A bent tube, 22 mm across, holds two air hoses over a robot's forearm, and this piece joins it to the casting below. Taking the first of two M10 threads as zero, the second is at 44 mm, the casting's flat pad, 32 mm wide, ends at 60, and the tube must stand upright at 128, with a 14 mm air hose strapped down at about 168. The hoses may pull down with 150 N at the tube's far end, 489 mm from zero along the same line and 97 mm to one side of it, in oil mist and dust. 1,500 a year are wanted.

The tube stands 68 mm beyond the pad, so the foot is a short cantilever. At the pad's edge the pull makes 150 x 0.429 = 64 N m. A plate 10 mm thick and about 42 mm wide there has a section modulus of 700 mm³, which gives 92 MPa. The 97 mm to the side add a twist of 15 N m, about 12 MPa of shear, and together they come to 94 MPa. S355 takes that with room for hose jerks.

A flat laser-cut plate is enough, with no bend and no machining. Its outline follows the holes: 36 mm wide at the first screw, 48 mm round the tube and 32 mm at the tip.

The tube drops into a 22.2 mm hole, which holds it upright for welding. Two 11 mm holes take the M10 screws. A 16 x 8 mm slot at the tip passes the strap for the air hose. The plate is zinc-plated after welding, so the seam is covered too.

CAD program (FreeCAD, mm):

```python
"""Boom foot. The brief's zero, the first screw, lies at x = 194; the underside, on the casting's pad, is z = 0."""

import math
import FreeCAD as App
import Part
from FreeCAD import Vector

CLEAR = {3: 3.4, 4: 4.5, 5: 5.5, 6: 6.6, 8: 9, 10: 11, 12: 13.5, 16: 17.5, 20: 22}
BOOM_TUBE = (22, 2.5)
BOOM_X = 322
BOOM_SCREWS, BOOM_TIE = [(194, 0), (238, 0)], 352  # and the slot for the air line's strap


def polar(r, angle, at=(0, 0)):
    return Vector(at[0] + r * math.cos(math.radians(angle)), at[1] + r * math.sin(math.radians(angle)), 0)


def belt(wheels):
    """The outline that a belt takes anticlockwise round circles (x, y, r)."""
    normals = [math.degrees(math.atan2(b[1] - a[1], b[0] - a[0]) - math.acos((a[2] - b[2]) / math.dist(a[:2], b[:2])))
               for a, b in zip(wheels, wheels[1:] + wheels[:1])]
    edges = []
    for k, (a, b) in enumerate(zip(wheels, wheels[1:] + wheels[:1])):
        wrap = (normals[k] - normals[k - 1]) % 360
        edges.append(Part.Arc(*(polar(a[2], normals[k - 1] + wrap * t, a) for t in (0, 0.5, 1))).toShape())
        edges.append(Part.LineSegment(polar(a[2], normals[k], a), polar(b[2], normals[k], b)).toShape())
    return Part.Wire(edges)


def slot(x, y, length, width):
    """The wheels of a slot along y."""
    half = (length - width) / 2
    return [(x, y + half, width / 2), (x, y - half, width / 2)]


thick = 10
wheels = [(*BOOM_SCREWS[0], 18), (BOOM_X, 0, 24), (BOOM_TIE, 0, 16), (BOOM_X, 0, 24)]
holes = [(CLEAR[10], BOOM_SCREWS), (BOOM_TUBE[0] + 0.2, [(BOOM_X, 0)])]

plate = Part.Face(belt(wheels)).extrude(Vector(0, 0, thick))
tools = [Part.Face(belt(slot(BOOM_TIE, 0, 16, 8))).extrude(Vector(0, 0, thick))]
for d, places in holes:
    for x, y in places:
        tools.append(Part.makeCylinder(d / 2, thick, Vector(x, y, 0)))

result = plate.cut(tools)
Part.show(result)
```
